The back of a toy robot's claw hand is blue, while the palm under it is ABS painted silver. We need the blue piece. Measure down from the forearm's end, and outward from the arm's axis.

- The palm's outer face lies 8.7 mm out at the top, 14.8 mm at 8 mm down and 17.3 mm at 16 mm down.
- The palm is 21.4 mm deep front to back at the top, 26.4 mm at 8 mm down and 27.4 mm at 16 mm down.
- A screw head in the palm's rear side, 3.7 mm out and 10 mm down, must be hidden.
- The forearm ends at 0, and the fingers swing below 26 mm.
- It carries no load but a child's grip, and must not come off in play.
- 100,000 a year.

I mould this in blue ABS, so the colour goes right through and can't rub off where a child holds the hand. It is a shell with 1.4 mm walls, open toward the arm's inner side, that slips over the palm from outside. Where the two meet, its inside is cut back to leave 0.05 mm, so it finds its place without pegs. They meet only in narrow patches: along the sides the gap grows to about 0.75 mm at the open edge. So I bond it with a two-part acrylic adhesive that fills such gaps, and the palm is masked there when it is painted, since a bond on paint holds no better than the paint.

The cut is made with two palm halves that each end at the palm's middle. If they ran 4 mm past it, their outer faces would still rise there, and thin the wall to 0.8 mm and less in two strips. Ending at the middle keeps the wall above 1.2 mm, except under the dimples and at the middle of the top edge, where about 1.05 mm is left.

The sides run 10.3 mm inward past the arm's axis at the top, which covers the screw. The lower edge then slopes away and ends 24 mm down on the outer face, short of the fingers. The top stays at least 0.4 mm clear of the forearm.

The sides lean by 2 degrees and all features face outward, so the mould opens in one direction. Eight shallow dimples, 0.35 mm deep, decorate the back of the hand.

The model, in build123d:

```python
"""Hand cover.

It is drawn as for a left arm and mirrored at the end. In the result the forearm's end lies at z = -92 and the arm's axis at x = -17.3;
outward is -x, and the front is -y.
"""

import math
from build123d import *

def sin(angle):
    return math.sin(math.radians(angle))


def cos(angle):
    return math.cos(math.radians(angle))


def tan(angle):
    return math.tan(math.radians(angle))


def sign(value):
    return math.copysign(1, value)


DRAFT = 1.5
GLUE = 0.05  # under a trim
WRIST_Z = -92
HAND_ROWS = [(-119, 32.5, 15.2), (-108, 35.5, 16), (-100, 33.5, 15.5), (WRIST_Z - 0.4, 27.5, 13)]  # (z, outer x, half depth)
COVER, COVER_RIM, COVER_EDGE = 1.4, 7, [(0, -96.5), (20.5, -110, 2), (30, -110.5, 1), (31.5, -116, 1), (40, -116.5), (40, -125), (0, -125)]
COVER_DIMPLES = [(y, z) for y in (-4, -2, 2, 4) for z in (-102, -104)]


def spot(axis, level, a, b):
    """A point at that level along the axis; a and b are its other two coordinates, in their order."""
    return Vector({"X": (level, a, b), "Y": (a, level, b), "Z": (a, b, level)}[axis])


def facing(axis, level, way=1, at=(0, 0)):
    return Plane(spot(axis, level, *at), x_dir=spot(axis, 0, 1, 0), z_dir=spot(axis, way, 0, 0))


def side_normals(points):
    sides = list(zip(points, [*points[1:], points[0]]))
    turn = sign(sum(p[0] * q[1] - q[0] * p[1] for p, q in sides))
    return [Vector(q[1] - p[1], p[0] - q[0]).normalized() * turn for p, q in sides]


def grown(points, by):
    """An outline of corners (a, b, radius) with its sides moved outward, all alike or each by its own amount."""
    normals, out = side_normals(points), []
    by = by if isinstance(by, list) else [by] * len(points)
    for k, (a, b, *radius) in enumerate(points):
        before, after, mean = normals[k - 1], normals[k], (by[k - 1] + by[k]) / 2
        fold = after - before
        slip = (by[k] - by[k - 1]) / max(fold.length ** 2, 0.2)
        move = (before + after) * (mean / (1 + before.dot(after))) + fold * slip
        convex = sign(after.dot(Vector(a - points[k - 1][0], b - points[k - 1][1])))
        out.append((a + move.X, b + move.Y, max(radius[0] + convex * mean, 0.3) if radius and radius[0] else 0))
    return out


def outline(points, place):
    """A closed wire round corners (a, b, radius); place puts (a, b) into space."""
    flat, marks, edges = [Vector(p[0], p[1]) for p in points], [], []
    for k, corner in enumerate(flat):
        back, on = flat[k - 1] - corner, flat[(k + 1) % len(flat)] - corner
        if len(points[k]) < 3 or not points[k][2]:
            marks.append([corner])
            continue
        half = back.get_angle(on) / 2
        shares = [0.49 if len(p) > 2 and p[2] else 0.9 for p in (points[k - 1], points[(k + 1) % len(flat)])]
        setback = min(points[k][2] / tan(half), shares[0] * back.length, shares[1] * on.length)
        middle = (back.normalized() + on.normalized()).normalized() * (setback * (1 - sin(half)) / cos(half))
        marks.append([corner + back.normalized() * setback, corner + middle, corner + on.normalized() * setback])
    marks = [[place(p.X, p.Y) for p in mark] for mark in marks]
    for mark, following in zip(marks, [*marks[1:], marks[0]]):
        edges += [Edge.make_three_point_arc(*mark)] if len(mark) == 3 else []
        edges.append(Edge.make_line(mark[-1], following[0]))
    return Wire(edges)


def prism(axis, points, start, end, draft=DRAFT, t=0):
    """An outline extruded from start to end, narrowing by the draft; t draws its sides and its end in."""
    end -= t * sign(end - start)
    wires = [outline(grown(points, -t - abs(level - start) * tan(draft)), lambda a, b: spot(axis, level, a, b)) for level in (start, end)]
    return Solid.extrude(Face(wires[0]), spot(axis, end - start, 0, 0)) if draft == 0 else Solid.make_loft(wires, True)


def turned(axis, at, profile):
    """A closed profile of corners (radius, level, rounding) revolved about the axis through at."""
    section = Face(outline(profile, lambda radius, level: spot(axis, level, at[0] + radius, at[1])))
    return Solid.revolve(section, 360, Axis(spot(axis, 0, *at[:2]), spot(axis, 1, 0, 0)))


def drum(axis, at, profile, t=0):
    """A full round body under a profile of corners (radius, level, rounding), drawn in by t."""
    closed = [(0, profile[0][1]), *profile, (0, profile[-1][1])]
    return turned(axis, at, grown(closed, [-t] * (len(closed) - 1) + [0]))


def rod(axis, at, d, start, end, draft=0):
    """A round pin or hole of diameter d at its start, narrowing by the draft."""
    return drum(axis, at, [(d / 2, start), (d / 2 - abs(end - start) * tan(draft), end)])


def evenly(rows, count):
    """Rows of numbers at even steps, on curves that pass through the given ones and never overshoot them."""
    steps = [math.hypot(b[0] - a[0], max(abs(v - u) for u, v in zip(a[1:], b[1:]))) for a, b in zip(rows, rows[1:])]
    rates = [[(v - u) / h for u, v in zip(a, b)] for a, b, h in zip(rows, rows[1:], steps)]
    slopes = [rates[0], *([2 * p * q / (p + q) if p * q > 0 else 0 for p, q in zip(a, b)] for a, b in zip(rates, rates[1:])), rates[-1]]
    out = []
    for i in range(count):
        s, k = i * sum(steps) / (count - 1), 0
        while k < len(steps) - 1 and s > steps[k]:
            s, k = s - steps[k], k + 1
        f, h = s / steps[k], steps[k]
        out.append([(1 + 2 * f) * (1 - f) ** 2 * a + f * (1 - f) ** 2 * h * p + f * f * (3 - 2 * f) * b + f * f * (f - 1) * h * q
                    for a, b, p, q in zip(rows[k], rows[k + 1], slopes[k], slopes[k + 1])])
    return out


def smoothed(sections, count):
    rows = evenly([[level, *(v for p in points for v in p)] for level, points in sections], count)
    return [(row[0], [tuple(row[k:k + 3]) for k in range(1, len(row), 3)]) for row in rows]


def drawn_in(sections, t, open_ends):
    """The sections of a body whose faces lie t further in, measured square to them. An open end runs out instead."""
    def slopes(first, second):
        moves = [Vector(q[0] - p[0], q[1] - p[1]) for p, q in zip(first[1], second[1])]
        return [n.dot(moves[k] + moves[(k + 1) % len(moves)]) / 2 / (second[0] - first[0]) for k, n in enumerate(side_normals(first[1]))]

    def between(level, first, second):
        f = (level - first[0]) / (second[0] - first[0])
        return level, [(p[0] + f * (q[0] - p[0]), p[1] + f * (q[1] - p[1]), p[2]) for p, q in zip(first[1], second[1])]

    bands, inner = [slopes(a, b) for a, b in zip(sections, sections[1:])], []
    for (level, points), below, above in zip(sections, [bands[0], *bands], [*bands, bands[-1]]):
        s, u = max(zip(below, above), key=lambda pair: abs(pair[0]) + abs(pair[1]))
        shift = t * (s + u) / (math.hypot(1, s) + math.hypot(1, u))
        inner.append((level + shift,
                      grown(points, [(p + q) * shift / 2 - t * (math.hypot(1, p) + math.hypot(1, q)) / 2 for p, q in zip(below, above)])))
    low, high = sections[0][0] + (-0.5 if open_ends[0] else t), sections[-1][0] - (-0.5 if open_ends[1] else t)
    kept = [k for k in range(1, len(inner) - 1) if low + 0.2 < inner[k][0] < high - 0.2]
    first, last = (kept[0], kept[-1]) if kept else (1, 0)
    return [between(low, inner[first - 1], inner[first]), *(inner[k] for k in kept), between(high, inner[last], inner[last + 1])]


def lofted(axis, sections, t=0, smooth=0, depth=None, open_ends=(False, False)):
    """A body through sections (level, corners), creased at each, or flowing through so many even ones. depth(a, b) is a
    point's distance from the seam, by which the two ends take their draft."""
    sections = sorted(((level, [(*p, 0)[:3] for p in points]) for level, points in sections), key=lambda s: s[0])
    sections = smoothed(sections, smooth) if smooth else sections
    if t:
        sections = drawn_in(sections, t, [is_open and t > 1 for is_open in open_ends])
        sections = smoothed(sections, smooth) if smooth else sections
    low, high = sections[0][0], sections[-1][0]
    lean = lambda level, a, b: depth(a, b) * tan(DRAFT) * (low + high - 2 * level) / (high - low) if depth else 0
    return Solid.make_loft([outline(points, lambda a, b: spot(axis, level + lean(level, a, b), a, b)) for level, points in sections], not smooth)


def half_section(seam, top, low, high, low_bevel, high_bevel, crown=3, radius=0, belly=0):
    """Corners (along the pull, across it) of a half shell from the seam to top. A bevel is (along, across); crown is the walls' draft."""
    way, past = sign(top - seam), 4
    wall = lambda u: (abs(top - seam) - u) * tan(crown)
    middle = [(top + way * belly, (low + low_bevel[1] + high - high_bevel[1]) / 2, 200)] if belly else []
    return [(seam - way * past, low - past * tan(crown), 0), (top - way * low_bevel[0], low + wall(low_bevel[0]), radius),
            (top, low + low_bevel[1], radius), *middle,
            (top, high - high_bevel[1], radius), (top - way * high_bevel[0], high - wall(high_bevel[0]), radius),
            (seam - way * past, high + past * tan(crown), 0)]


def swapped(points):
    return [(b, a, radius) for a, b, radius in points]


def behind(plane, gap=0, size=900):
    return Solid.make_box(size, size, size, plane).moved(Location((plane.x_dir + plane.y_dir) * (-size / 2) - plane.z_dir * (size + gap)))


def fused(first, *others):
    return Compound(first.fuse(*others).solids())


def without(first, *others):
    return Compound(first.cut(*others).solids()) if others else first


def add_shell(outside, room, rim, inner=()):
    """Feature: a half shell in front of the rim's plane, with the bosses and ribs that stand in its room."""
    add([outside, behind(rim, 1.5, 880)])
    add(without(fused(room, behind(rim)), *inner), mode=Mode.SUBTRACT)


def cut(*tools):
    add(list(tools), mode=Mode.SUBTRACT)


def hand_loft(t):
    sections = [(z, half_section(COVER_RIM - 4, top, -half, half, (6, 6), (6, 6), 2, 5, 0.8)) for z, top, half in HAND_ROWS]
    return lofted("Z", sections, t, 7, lambda x, y: x - COVER_RIM, (True, True))


def hand_cover():
    half_palm = without(palm_body(1, -GLUE), behind(facing("Y", 0)))  # past the middle its outer face would still rise into the wall
    with BuildPart() as part:
        add_shell(hand_loft(0), hand_loft(COVER), facing("X", COVER_RIM))
        cut(prism("Y", COVER_EDGE, -30, 30, 0), half_palm, half_palm.mirror(Plane.XZ))
        cut(without(Compound([rod("X", at, 1.2, 30, 40) for at in COVER_DIMPLES]), hand_loft(0.35)))
    return part.part


def palm_body(side, t):
    rows = [(z, swapped(half_section(0, side * (half - COVER - 0.9), 3, top - COVER + 0.45 - 0.5 * (z > -105), (3, 3), (6.2, 6), 5, 4)))
            for z, top, half in HAND_ROWS]
    return lofted("Z", rows, t, 7, lambda x, y: side * y)


piece = hand_cover()

with BuildPart() as part:
    add(piece.mirror(Plane.YZ))

result = part.part
```
